Turns the rubbery toothed track on one side of a pool cleaner, under water.

- Datum: the plane 0.5 mm inboard of the track's inner edge, on the pulley's axis; z points outward.
- Track: 25 mm wide, 8.6 mm pitch when stretched, teeth 2.8 mm high. It drives 20-tooth wheels at 1:1, wraps the pulley by 140° and is slipped on from outside.
- Drive: a loose steel pin with a 10 mm hexagon from z 0 to 12. It may lie slightly askew.
- Support: a 6001 ball bearing (12 × 28 × 8 mm) from z 18 to 26, on a fixed stub.
- Inboard neighbours: the housing wall at z −4, and a 30 mm collar round the pin up to z −0.2.
- Load: 6 N m at peak, and up to 220 N across the axis from the track's tension.
- Quantity: 4,000 a year.

Acetal runs wet without swelling much and slides well on the track. Moulding gives the 20 teeth at no extra cost, but the bearing's seat and the hexagon need closer sizes, so the moulding leaves stock there and they are bored and broached afterwards.

At 6 N m the track pulls with 6 / 0.0275 = 218 N. A 140° wrap holds seven teeth, about 31 N each. The tooth gaps are 3.2 mm deep, which clears the track's 2.8 mm teeth.

There is one flange, 62 mm across, on the inner side; the outer side stays open so that the track can be slipped on. A 3 mm web joins the rim to a central hub. The hexagon is 10.2 mm across flats, and its 0.2 mm of play lets the pin lie askew. It runs right through the web, so a broach can pass. The hub starts at z 0.5 and clears the collar by 0.7 mm. The bearing is pressed into a 27.92 mm seat.

The part in CadQuery (millimetres):

```python
"""Drive pulley."""

import math
import cadquery as cq

WALL = 3
DRAFT = 0.6
FILLET = 1.5
THIN_FILLET = 1.2
TEETH, TOOTH_R, TOOTH_DEPTH = 20, 26, 3.2
TOOTH_FILLET = 0.4  # where the teeth meet a wheel's flange, clear of the track's edge
TRACK_X = 180
TRACK_W = 25
WHEEL_W = TRACK_W + 1
FLANGE_R = 31
HEX_AF, HEX_L, PIN_D, PIN_X, PIN_L = 10, 12, 12, 132, 60
HEX_BORE = HEX_AF + 0.2
BEARING_GRIP = 0.08  # in its bored seat


def polar(radius, degrees):
    return radius * math.cos(math.radians(degrees)), radius * math.sin(math.radians(degrees))


def inset(points, distance):
    """The corners of a counterclockwise outline with its edges moved inward by distance."""
    points, moved = [cq.Vector(*p) for p in points], []
    for k, point in enumerate(points):
        come = (point - points[k - 1]).normalized()
        go = (points[(k + 1) % len(points)] - point).normalized()
        inward = cq.Vector(-come.y - go.y, come.x + go.x)
        moved.append((point + inward * (distance / (1 + come.dot(go)))).toTuple()[:2])
    return moved


def spin(profile):
    """Revolves a profile (radius, height) about the Z axis."""
    return cq.Workplane("XZ").polyline(profile).close().revolve(360, (0, 0), (0, 1))


def frustum(radius, start, end, taper=DRAFT):
    """A round pad from height start to end, narrowing by taper."""
    end_radius = radius - abs(end - start) * math.tan(math.radians(taper))
    return spin([(0, start), (radius, start), (end_radius, end), (0, end)])


BEARING = (12, 28, 8)  # 6001
BEARING_X = TRACK_X + WHEEL_W - BEARING[2]


def toothed():
    """The outline of a wheel for the track, with a gap on +x."""
    step, root = 360 / TEETH, TOOTH_R - TOOTH_DEPTH
    return [polar(r, k * step + a) for k in range(TEETH) for r, a in ((root, -4.4), (root, 4.4), (TOOTH_R, 5.6), (TOOTH_R, step - 5.6))]


WHEEL_BORE_R = 20.2
PULLEY_WEB = PIN_X + PIN_L + 0.5 - TRACK_X


def circles_at(body, height, radius):
    """The round edges at a height, within a radius."""
    box = cq.selectors.BoxSelector((-radius, -radius, height - 0.1), (radius, radius, height + 0.1), boundingbox=True)
    return body.edges(box).edges("%CIRCLE")


def make_drive_pulley():
    """A hexagon bore for the drive pin, and the bearing's seat beyond it; z = 0 is the flange's face."""
    web, seat, r = PULLEY_WEB, BEARING_X - TRACK_X, (BEARING[1] - BEARING_GRIP) / 2
    top = web + WALL

    # flange and teeth
    flange = spin([(0, -WALL), (FLANGE_R, -WALL), (FLANGE_R, -0.8), (TOOTH_R + 1, 0), (0, 0)])
    teeth = (
        cq.Workplane("XY")
        .polyline(toothed())
        .close()
        .workplane(offset=WHEEL_W)
        .polyline(inset(toothed(), WHEEL_W * math.tan(math.radians(DRAFT))))
        .close()
        .loft(ruled=True)
    )
    pulley = flange.union(teeth)
    pulley = (
        pulley.edges("%LINE")
        .filter(lambda e: abs(e.Center().z) < 0.01)
        .fillet(TOOTH_FILLET)
    )

    # recesses on both sides of the web
    pulley = pulley.cut(frustum(WHEEL_BORE_R, -WALL, web).edges(">Z").fillet(FILLET))
    pulley = pulley.cut(frustum(WHEEL_BORE_R, WHEEL_W, top).edges("<Z").fillet(THIN_FILLET))

    # boss with the hexagon bore and its lead-in
    boss_r = (HEX_AF + 7.6) / 2
    pulley = pulley.union(frustum(boss_r, web, web - HEX_L))
    pulley = circles_at(pulley, web, boss_r + 0.2).fillet(FILLET)
    bore = (
        cq.Workplane("XY", origin=(0, 0, web - HEX_L))
        .polygon(6, 2 * HEX_BORE / math.sqrt(3))
        .extrude(HEX_L + WALL)
    )
    pulley = pulley.cut(bore)
    pulley = pulley.cut(frustum((PIN_D + 0.6) / 2, web - HEX_L, web - HEX_L + 1.5, 45))

    # bearing seat
    pulley = pulley.union(
        spin([(12.5, top), (17, top), (16.85, WHEEL_W), (r + 0.5, WHEEL_W), (r, WHEEL_W - 0.5), (r, seat), (12.6, seat)])
    )
    return circles_at(pulley, top, 17.5).fillet(THIN_FILLET)


result = make_drive_pulley()
```
